- Backs up the slider that grips a drive belt's end, and lets the belt be tightened and locked from the carriage's end.
- Datum: carriage middle, x outward along the belt; z = 0 at the roof of the carriage's pocket.
- Pocket: 32.4 mm wide, open at x 52. The roof has 4.5 mm holes at x 44, y ±12.5, for M4 screws that reach 5.2 mm below it.
- A fixed profile passes underneath at z -6.5.
- Slider: end face at x 38, 20.4 mm wide or more, with an M3 thread at y 0, z -3. It must be pushed inward, then held.
- Belt pull: 300 N outward, pretension included.
- 1,800 are needed each year.
- Dusty air; constant reversing.

Between roof and profile there are 6.5 mm, so the anchor is a plain bar 6 mm high, 32 mm wide and 8 mm long. It is milled from 6061, with its cross holes drilled in a jig.

Two M4 threads hold it against the roof. Three holes run along the belt at mid-height. The outer two, at y ±6.3 mm, are tapped M3 for screws that push the slider inward. The middle one is a 3.4 mm clearance hole: its screw threads into the slider and draws it back against the other two, which locks it.

At 6.3 mm spacing the 5.5 mm screw heads clear each other by 0.8 mm. The belt's 300 N acts 3 mm below the roof. That 900 N·mm, taken over half the bar's length, adds 225 N to the two M4 screws together.

CAD program (FreeCAD, mm):

```python
"""Belt anchor. Here z counts up from the profile's base, so the roof of the carriage's pocket, the brief's z = 0, lies at z 52.5."""

import FreeCAD as App
import Part
from FreeCAD import Vector

ANCHOR_X, ANCHOR_L, ANCHOR_Z, ANCHOR_TOP, ANCHOR_SCREW_Y, PUSH_Y = 44, 8, 46.5, 52.5, 12.5, 6.3
PUSH_Z = (ANCHOR_Z + ANCHOR_TOP) / 2
X = Vector(1, 0, 0)
Z = Vector(0, 0, 1)
BOTH = (-1, 1)
CLEAR = {3: 3.4, 4: 4.5, 5: 5.5}  # ISO 273


def holes(points, out, d, depth):
    """Holes from points on a face that looks along out."""
    return [Part.makeCylinder(d / 2, depth, Vector(*p), -out) for p in points]


part = Part.makeBox(ANCHOR_L, 32, ANCHOR_TOP - ANCHOR_Z, Vector(ANCHOR_X - ANCHOR_L / 2, -16, ANCHOR_Z))
cuts = holes([(ANCHOR_X, side * ANCHOR_SCREW_Y, ANCHOR_TOP) for side in BOTH], Z, 4, ANCHOR_TOP - ANCHOR_Z)
cuts += holes([(ANCHOR_X + ANCHOR_L / 2, side * PUSH_Y, PUSH_Z) for side in BOTH], X, 3, ANCHOR_L)
cuts += holes([(ANCHOR_X + ANCHOR_L / 2, 0, PUSH_Z)], X, CLEAR[3], ANCHOR_L)

result = part.cut(cuts)
Part.show(result)
```
